A bending column is a stack of plastic vertebrae that rock on balls, with a spiral rubber cushion in each gap. Design the lowest one, which is fixed to a steel plate and gives the next vertebra its ball. Heights are from the floor of the plate's recess.

- **Plate:** recess 18.4 mm across and 1 mm deep. A 2 mm dowel stands 2 mm proud at x 4.5, y 5.4 mm.
- **Next vertebra:** socket of 3.45 mm radius centred at 4.65 mm. Two forks, 3.6 mm wide and within 4.7 mm of the axis, stand front (-y) and back, reach down to 4.25 mm and have slots 1.7 mm wide. They must stop it twisting, yet let it rock both ways.
- **Cushion:** one right-handed turn of 4.3 mm pitch, 11.6 mm inside and 18.1 mm outside. It is 3.1 mm thick. Its underside climbs from 1.1 to 5.3 mm, starting at the back, 111.5° round from x towards y, and ending 14.5° short of a full turn. A lug on the next vertebra stops its upper end. It must not creep round or outward.
- **Axis:** a 4 mm flexible shaft passes through.
- **Cords:** 0.6 mm, at 10.6 mm radius, must stay clear.

The ball carries up to 400 N. Only 200 are needed a year.

A ball, a spiral ramp and a fence in one piece suit printing, and 200 a year wouldn't pay for a mould. I print it in resin, standing on its pilot.

The pilot, 18.2 mm across, drops into the recess. A hole over the dowel sets the angle, and glue holds it.

The ball has a 3.4 mm radius and a flat top 2.3 mm above its centre. That leaves about 15 mm² of it under the socket, so 400 N gives 27 MPa. Two trunnions, 1.6 mm thick, point front and back into the forks' slots: the next piece turns about them and rocks along them, but can't twist. The hub is cut away round them to give the forks room. A 4.5 mm bore passes the shaft.

The ramp follows the cushion's underside and is solid down to the plate. At its edge a fence 0.8 mm thick and 1.5 mm high keeps the rubber off the cords. A small lug at the start of the turn stops the cushion creeping down the ramp; the next vertebra's lug stops it creeping up.

The part in CadQuery (millimetres):

```python
"""Root vertebra. The first turn of the column's spiral rib: only its ramp and fence. z = 0 lies 2.5 mm above the floor of the plate's recess."""

import math
import cadquery as cq

SLIP = 0.1  # play on the diameter of a pilot
PIN_D = 2
ROOT_TOP = 48.5
ROOT_PILOT, ROOT_DOWEL_AT = (18.4, 1), (4.5, 5.4)  # they centre and clock the root vertebra
PITCH = 4.3
FLIGHT_T = 1.3
CORE_D = 19.9
LINE_R = 10.6
SPLIT_ANGLE, SPLIT_GAP = 100, 3  # each vertebra carries one turn of the rib, which starts and ends at the back
HUB_D, HUB_Z = 9.4, (-1.85, 1.7)
BALL_R = 3.4
BALL_H = 2.3
SPINE_BORE = 4.5
TRUNNION_D = 1.6
FORK_ROOM = (4.2, 1.05)
SLIT_R = 5.7
FENCE_T, FENCE_H = 0.8, 1.5  # a fence on each turn seats the cushion and keeps it off the cords; it meets the next turn at 8.6 degrees
LUG_ANGLE, LUG_SIZE = 7.5, (2.6, 0.8, 1.2)  # a lug at the start of each turn clocks the cushions
ROOT_Z = 50


def helix_z(angle):
    """Height of the rib over the middle of its vertebra, at an angle in the arm's frame."""
    return PITCH * ((angle - SPLIT_ANGLE) % 360 - 180) / 360


def one_turn(corners, start=SPLIT_GAP, end=360 - SPLIT_GAP):
    """A section swept along one right-handed turn of the rib's helix, between two angles from the split."""
    path = cq.Wire.makeHelix(PITCH, PITCH * (end - start) / 360, LINE_R)
    return (
        cq.Workplane("XZ")
        .polyline(corners)
        .close()
        .sweep(path, isFrenet=True)
        .rotate((0, 0, 0), (0, 0, 1), SPLIT_ANGLE + start)
        .translate((0, 0, helix_z(SPLIT_ANGLE + start)))
    )


def ball_hub(foot):
    """A hub from the height foot up, with the ball and trunnions on which the next vertebra rocks, and room for its forks."""
    hub = cq.Workplane("XY", origin=(0, 0, foot)).circle(HUB_D / 2).extrude(HUB_Z[1] - foot)
    fork_room = cq.Workplane("XY", origin=(0, 0, FORK_ROOM[1])).box(
        FORK_ROOM[0], HUB_D + 1, PITCH, centered=(True, True, False)
    )
    trunnions = (
        cq.Workplane("XZ")
        .moveTo(-TRUNNION_D / 2, 0)
        .lineTo(TRUNNION_D / 2, 0)
        .lineTo(TRUNNION_D / 2, PITCH / 2)
        .threePointArc((0, PITCH / 2 + TRUNNION_D / 2), (-TRUNNION_D / 2, PITCH / 2))
        .close()
        .extrude(HUB_D / 2 - 0.1, both=True)
    )
    angle = math.asin(BALL_H / BALL_R)
    ball = (
        cq.Workplane("XZ")
        .lineTo(BALL_R, 0)
        .lineTo(BALL_R, PITCH / 2)
        .threePointArc(
            (BALL_R * math.cos(angle / 2), PITCH / 2 + BALL_R * math.sin(angle / 2)),
            (BALL_R * math.cos(angle), PITCH / 2 + BALL_H),
        )
        .lineTo(0, PITCH / 2 + BALL_H)
        .close()
        .revolve(360, (0, 0, 0), (0, 1, 0))
    )
    return hub.cut(fork_room).union(trunnions).union(ball)


ROOT_FLOOR = ROOT_TOP - ROOT_PILOT[1]
ROOT_DOWEL_PROUD = 2

floor, seat, fence = ROOT_FLOOR - ROOT_Z, ROOT_TOP - ROOT_Z, CORE_D / 2 - FENCE_T

ramp = one_turn([
    (SLIT_R, -2 * PITCH),
    (CORE_D / 2, -2 * PITCH),
    (CORE_D / 2, FLIGHT_T / 2 + FENCE_H),
    (fence, FLIGHT_T / 2 + FENCE_H),
    (fence, FLIGHT_T / 2),
    (SLIT_R, FLIGHT_T / 2),
]).intersect(
    cq.Workplane("XY", origin=(0, 0, seat)).box(2 * CORE_D, 2 * CORE_D, 3 * PITCH, centered=(True, True, False))
)

pilot = (
    cq.Workplane("XY", origin=(0, 0, floor))
    .circle((ROOT_PILOT[0] - 2 * SLIP) / 2)
    .extrude(seat - floor)
    .faces("<Z")
    .edges()
    .chamfer(0.2)
)

lug = (
    cq.Workplane("XY")
    .box(*LUG_SIZE, centered=(False, True, False))
    .translate(((CORE_D - FENCE_T) / 2 - LUG_SIZE[0], 0, helix_z(SPLIT_ANGLE + LUG_ANGLE) + FLIGHT_T / 2))
    .rotate((0, 0, 0), (0, 0, 1), SPLIT_ANGLE + LUG_ANGLE)
)

spine_bore = cq.Workplane("XY").circle(SPINE_BORE / 2).extrude(3 * PITCH, both=True)
dowel_hole = (
    cq.Workplane("XY", origin=(*ROOT_DOWEL_AT, floor))
    .circle((PIN_D + SLIP) / 2)
    .extrude(ROOT_DOWEL_PROUD + 0.5)
)

result = ramp.union(pilot).union(ball_hub(floor)).union(lug).cut(spine_bore).cut(dowel_hole)
```
